A cross rod divides a wire basket into bays, and this fitting joins each of its ends to the basket's rim. Put the origin where the two axes cross: the rim is a 4.5 mm chromed wire along y, and the rod, 3.5 mm thick, comes from -x and ends at x = -4.5 mm. The user presses the fitting down onto the rim with a thumb, pushes it along by hand, and pulls it off upward with about 10 N. In between it should stay where it was put, even if the rod is held slightly askew. Up to 20 mm is free above the rim's axis. Six to a basket make 360,000 a year, for use in damp cabinets.

Snapping, sliding and gripping on chromed wire all point to acetal, injection moulded. A 12 mm ball holds the jaw, which opens downward. Its mouth is 3.8 mm, 84 percent of the rim, so it spreads and then closes under the wire. The seat is 4.2 mm and grips by friction. It bears over only 3 mm and flares by 7° on both sides, so a skewed rod doesn't prise it open.

The crown is hollowed so that it bends as one long spring. A 1.2 mm pad hangs from its middle onto the rim and stops a thumb from driving the wire up into the hollow.

A 7 mm sleeve holds the last 17.5 mm of the rod. Its blind socket is 3.4 mm for 6 mm, a press fit, and then widens from 3.6 to 3.8 mm at the entry. The mould opens along the rim, with 0.6° of draft in the jaw, and a side core forms the socket.

CAD program (FreeCAD, mm):

```python
"""Divider clip. About the ball's centre: the rim runs along y, the rod toward -x."""

import FreeCAD as App
import Part
from FreeCAD import Vector
from math import atan2, cos, hypot, pi, radians, sin, tan

BALL_D = 12
SLEEVE_D = 7
SLEEVE_L = 22
SLEEVE_R = 0.5
SOCKET_D, SOCKET_FLOOR, GRIP_L = 3.4, 4.5, 6  # the rod is pressed home to the floor, measured from the ball's centre
SOCKET_RELIEF, SOCKET_MOUTH = 3.6, 3.8  # the entry is relieved and drafted
SEAT_D, SEAT_L, SEAT_FLARE = 4.2, 3, 7  # grips the rim at its middle, so that a skewed divider doesn't prise it open
MOUTH_W, THROAT_Z, LEAD_IN_W = 3.8, -1.8, 5.4  # the jaw opens downward, and comes off with about 10 N
VAULT_W, VAULT_H, VAULT_Z = 6, 3.2, 2.6  # hollows the crown into one long spring
PAD_W, PAD_R = 1.2, 0.8  # hangs from the crown onto the rim, so that a thumb can't drive the rim into the vault
DRAFT = 0.6


def closed_polygon(points):
    return Part.makePolygon([Vector(x, y, 0) for x, y in points + points[:1]])


def clip_socket():
    profile = closed_polygon([
        (-SOCKET_FLOOR, 0), (-SOCKET_FLOOR, SOCKET_D / 2), (-SOCKET_FLOOR - GRIP_L, SOCKET_D / 2),
        (-SOCKET_FLOOR - GRIP_L, SOCKET_RELIEF / 2), (-SLEEVE_L, SOCKET_MOUTH / 2), (-SLEEVE_L, 0),
    ])
    return Part.Face(profile).revolve(Vector(0, 0, 0), Vector(1, 0, 0), 360)


def vault_outline():
    """The half of the vault on the +x side of the pad, with its corners rounded by PAD_R."""
    a, b = VAULT_W / 2, VAULT_H / 2

    # halve the interval to the ellipse's parameter where the corner's arc touches it
    low, high = 0, pi / 2
    for _ in range(60):
        t = (low + high) / 2
        n = hypot(b * cos(t), a * sin(t))
        if a * cos(t) - PAD_R * b * cos(t) / n > PAD_W / 2 + PAD_R:
            low = t
        else:
            high = t

    x, z = a * cos(t), b * sin(t)
    pad_z = z - PAD_R * a * sin(t) / n  # where the arc touches the pad
    pad_top = Vector(PAD_W / 2, VAULT_Z + pad_z, 0)
    pad_bottom = Vector(PAD_W / 2, VAULT_Z - pad_z, 0)

    # the middle of the corner's arc
    middle = (atan2(a * sin(t), b * cos(t)) + pi) / 2
    mid_x = PAD_W / 2 + PAD_R + PAD_R * cos(middle)
    mid_z = pad_z + PAD_R * sin(middle)

    ellipse = Part.Ellipse(Vector(0, VAULT_Z, 0), a, b)
    return Part.Wire([
        Part.ArcOfEllipse(ellipse, -t, t).toShape(),
        Part.Arc(Vector(x, VAULT_Z + z, 0), Vector(mid_x, VAULT_Z + mid_z, 0), pad_top).toShape(),
        Part.LineSegment(pad_top, pad_bottom).toShape(),
        Part.Arc(pad_bottom, Vector(mid_x, VAULT_Z - mid_z, 0), Vector(x, VAULT_Z - z, 0)).toShape(),
    ])


ball = Part.makeSphere(BALL_D / 2).rotated(Vector(0, 0, 0), Vector(0, 1, 0), 90)
sleeve = Part.makeCylinder(SLEEVE_D / 2, SLEEVE_L, Vector(-SLEEVE_L, 0, 0), Vector(1, 0, 0))
end_edge = min(sleeve.Edges, key=lambda edge: edge.CenterOfMass.x)
clip = sleeve.makeFillet(SLEEVE_R, [end_edge]).fuse(ball).cut(clip_socket())

jaw = closed_polygon([
    (-SEAT_D / 2, 0), (-MOUTH_W / 2, THROAT_Z), (-LEAD_IN_W / 2, -BALL_D / 2),
    (LEAD_IN_W / 2, -BALL_D / 2), (MOUTH_W / 2, THROAT_Z), (SEAT_D / 2, 0),
])
vault = vault_outline()
other_vault = vault.rotated(Vector(0, VAULT_Z, 0), Vector(0, 0, 1), 180)

# the outlines are drawn flat, widen by the draft to both sides, and are then stood upright
for outline in (jaw, vault, other_vault):
    widened = outline.makeOffset2D(BALL_D / 2 * tan(radians(DRAFT)), 2)
    for end in (BALL_D / 2, -BALL_D / 2):
        half = Part.makeLoft([outline, widened.translated(Vector(0, 0, end))], True)
        clip = clip.cut(half.rotated(Vector(0, 0, 0), Vector(1, 0, 0), 90))

flared = SEAT_D / 2 + (BALL_D - SEAT_L) / 2 * tan(radians(SEAT_FLARE))
seat_profile = closed_polygon([
    (0, -BALL_D / 2), (flared, -BALL_D / 2), (SEAT_D / 2, -SEAT_L / 2),
    (SEAT_D / 2, SEAT_L / 2), (flared, BALL_D / 2), (0, BALL_D / 2),
])
seat = Part.Face(seat_profile).revolve(Vector(0, 0, 0), Vector(0, 1, 0), 360)

result = clip.cut(seat).removeSplitter()
Part.show(result)
```
